- Gives a lasting thread inside a soft foam body, for the one screw that holds an airplane's tail.
- Datum: the screw's axis, at the upper end of a spacer sleeve.
- The sleeve, 6 mm outside with a 3.2 mm bore, pushes against this part from below.
- The screw is M3, of nylon. It comes up through the sleeve and ends 4.2 mm above the datum.
- Foam, expanded polypropylene of 40 g/l, surrounds the part on all other sides. It comes in two halves that meet at the screw's axis, and the part is glued into one of them. Room: 22 mm across and 20 mm along the body up to 3 mm high, then 10 mm across up to 7 mm high.
- It is closed in for good, so it cannot be reached or replaced.
- Loads: the screw's tension against the sleeve; a push of about 20 N upward from the screwdriver; the turning of the screw.
- Undone many times, from -10 to 45 °C.
- One per airplane, 10,000 a year.

A thread cut in plastic wears, and this one can never be replaced, so I mould a polycarbonate plate that takes a brass M3 insert, melted in afterwards.

The boss is 8 mm across and 5 mm high, with a bore 4 mm wide and 4 mm deep that opens upward. Below it a 1 mm floor has only a 3.4 mm hole. The screw pulls the insert down onto that floor, so its tension cannot draw the insert out. The screw reaches 3.2 mm into the insert.

The plate is 18 x 16 x 1.4 mm. A 20 N push spreads over 288 mm², or 0.07 MPa, which the foam can bear. The rectangular outline also resists turning better than a round one, but not enough by itself: at 0.2 MPa its 1.4 mm edges crush the foam at about 0.04 N m, and a nylon M3 screw may be tightened with 0.1 N m. The glue in the one half of the foam holds it: on that half of the underside alone, 0.1 N m makes 0.11 MPa of shear, which the foam can bear. A 0.5 mm fillet joins boss and plate, the walls have 1 degree of draft, and a 0.3 mm chamfer guides the insert in.

The part in OpenSCAD (millimetres):

```openscad
// Nut plate.

$fn = 96;

PLAY = 0.2;
DRAFT = 1;
LEAD_IN = 0.3;
TAIL_SCREW_D = 3;
NUT_PLATE = [18, 16, 1.4];
NUT_BOSS_D = 8;
INSERT_D = 4;
INSERT_L = 4;

CORNER_R = 2;
FILLET_R = 0.5;
BOSS_H = INSERT_L + 1;
eps = 0.01;

// Rounded plate, drafted inwards from the floor up
module base() {
    hull()
        for (x = [-1, 1], y = [-1, 1])
            translate([x * (NUT_PLATE[0] / 2 - CORNER_R), y * (NUT_PLATE[1] / 2 - CORNER_R), 0])
                cylinder(r1 = CORNER_R, r2 = CORNER_R - NUT_PLATE[2] * tan(DRAFT), h = NUT_PLATE[2]);
}

// Drafted boss with the fillet at its foot
module boss() {
    fillet_z = NUT_PLATE[2] + FILLET_R;
    fillet_x = NUT_BOSS_D / 2 - fillet_z * tan(DRAFT) + FILLET_R / cos(DRAFT);
    steps = 24;

    rotate_extrude()
        polygon(concat(
            [[0, 0], [fillet_x, 0]],
            [for (i = [0 : steps])
                let (a = 270 - i * (90 - DRAFT) / steps)
                [fillet_x + FILLET_R * cos(a), fillet_z + FILLET_R * sin(a)]],
            [[NUT_BOSS_D / 2 - BOSS_H * tan(DRAFT), BOSS_H], [0, BOSS_H]]
        ));
}

difference() {
    union() {
        base();
        boss();
    }

    // Screw hole
    translate([0, 0, -eps])
        cylinder(r = TAIL_SCREW_D / 2 + PLAY, h = 1 + 2 * eps);

    // Insert hole and its lead-in
    translate([0, 0, 1])
        cylinder(d = INSERT_D, h = INSERT_L + eps);
    translate([0, 0, BOSS_H - LEAD_IN - eps])
        cylinder(r1 = INSERT_D / 2 - eps, r2 = INSERT_D / 2 + LEAD_IN + eps, h = LEAD_IN + 2 * eps);
}
```
